Behind the suction inlet of a toy vacuum, something must hold back the scraps that the air misses. Heights are from the floor; y runs rearward from the middle of the slot in which the part hangs.
- Slot: 58.6 mm long and 1.6 mm wide, through a base between z 6 and 7.5.
- Above the base: the inlet's collar ends at y -1.7, and screw posts begin at y 4.3.
- A clamp with its lower edge at z 8.7 presses on the part from above, from y -1.1 to 0.3.
- It must come close to the floor but not touch it, as drag there would disturb the toy's steering. It must give way to a toy brick or a floor joint.
- Yearly need: 100,000.

The section is the same from end to end, so no mould is needed: it is extruded in TPE and cut to 58 mm, 0.6 mm shorter than its slot.

The blade hangs to 1 mm above the floor. That stops fluff and crumpled paper that stand higher than the gap, and leaves the steering alone. A scrap of paper that lies flat is only about 0.1 mm thick and passes beneath; to hold it, the blade would have to touch the floor, which the steering forbids. It is 1.3 mm thick at the base's floor and 0.9 mm at the tip, so it bends most easily toward the end that meets an obstacle, and it slips into the 1.6 mm slot.

A flange 4.6 mm wide rests on the base, between collar and posts. It is 1.5 mm thick, and the clamp leaves 1.2 mm, so it is squeezed by a fifth and can't be dragged out through the slot. Most of the flange lies behind the blade, where there is room, so the profile can't go in back to front.

CAD program (build123d, mm):

```python
"""Scraper. A soft blade behind the inlet, hung by its flange. It stays clear of the floor, as its drag would disturb the toy's steering."""

from build123d import *

WALL = 1.5
BOTTOM = 6
FLOOR = BOTTOM + WALL
SCRAPER_L = 58
SCRAPER_GAP = 1


def section(points, plane=Plane.XY):
    """A polygon; a third number rounds that corner."""
    with BuildSketch(plane) as sketch:
        Polygon(*[p[:2] for p in points], align=None)
        for p in points:
            if len(p) > 2:
                fillet(sketch.vertices().sort_by_distance((p[0], p[1], 0))[0], p[2])
    return sketch.sketch


SCRAPER_SECTION = [(-0.45, SCRAPER_GAP), (0.45, SCRAPER_GAP), (0.65, FLOOR), (3.4, FLOOR), (3.4, FLOOR + WALL), (-1.2, FLOOR + WALL), (-1.2, FLOOR), (-0.65, FLOOR)]

with BuildPart() as scraper:
    extrude(section(SCRAPER_SECTION, Plane.YZ), SCRAPER_L / 2, both=True)

result = scraper.part
```
